If the power fails, tank water must not run back into a user's flask. Please design the loose plug for the springless valve in each vacuum line.

Heights are in mm above the valve body's floor. Its vertical bore is 10 wide at the floor, with a 3.7 port in the middle, and 10.4 at its top, height 24. A chamber 14 wide follows from 25 to 32. The seat is a ring 5 across, facing down at 30.5. A fluoroelastomer pad, 7 across and 2 thick, 1.85 g/cm³, goes in the plug and closes the seat.

Up to 10 L/min of gas and solvent vapour flows down past the plug. Returning water must lift it 1 to 3 mm, and water that only creeps back should float it shut. It comes out by hand for cleaning and must not go back upside down. 8,000 a year; a pump has two.

The plug has to float with its pad in place, which decides the material. Polypropylene weighs 0.905 g/cm³. With 1.08 cm³ of it and 0.08 cm³ of pad, the mean is 0.97 g/cm³, just lighter than water. The margin is slight, so closing must be tested. It is injection moulded.

Four fins guide it in the bore with 0.2 to 0.3 mm of clearance, and gas passes between them. A hollow under their lower ends leaves four feet, clear of the port.

At rest the pad's face is at 29 mm, which gives 1.5 mm of lift to the seat. The pad is pressed into a 6.6 mm pocket, 1.8 mm deep. That is more than the lift, so a loosened pad still cannot escape.

The head is 12.8 mm wide. It stands 4.8 mm above the body once the seat is off, enough to pick up, and it is too wide to enter the 10.4 mm bore first.

The part in CadQuery (millimetres):

```python
"""Check valve plug. z = 0 is 13 mm above the valve body's floor."""

import cadquery as cq

CHECK_FLOOR = 13
CHECK_PAD = 16
CHECK_HEAD = 3.5
PAD_D = 7
PAD_T = 2


def turned(*outline):
    """A solid of revolution about Z, from (radius, z) corners."""
    return cq.Workplane("XZ").polyline(outline).close().revolve(360, (0, 0), (0, 1))


top, under = CHECK_PAD - 0.2, CHECK_PAD - CHECK_HEAD

# gas passes between the four fins; the head stands out of the body to be picked up, and is too wide to go in first
fins = cq.Workplane("XY", origin=(0, 0, under)).rect(9.8, 2).extrude(-under - CHECK_FLOOR, taper=0.6)
plug = fins.union(fins.rotate((0, 0, 0), (0, 0, 1), 90))

# it stands on four feet, clear of the port
plug = plug.cut(
    turned((0, -CHECK_FLOOR), (3.2, -CHECK_FLOOR), (2.5, 3 - CHECK_FLOOR), (0, 3 - CHECK_FLOOR))
)

plug = plug.union(turned((0, top), (6.4, top), (6.3, under), (0, under)))
plug = plug.cut(
    cq.Workplane("XY", origin=(0, 0, CHECK_PAD)).circle(PAD_D / 2 - 0.2).extrude(-PAD_T)
)

result = plug
```
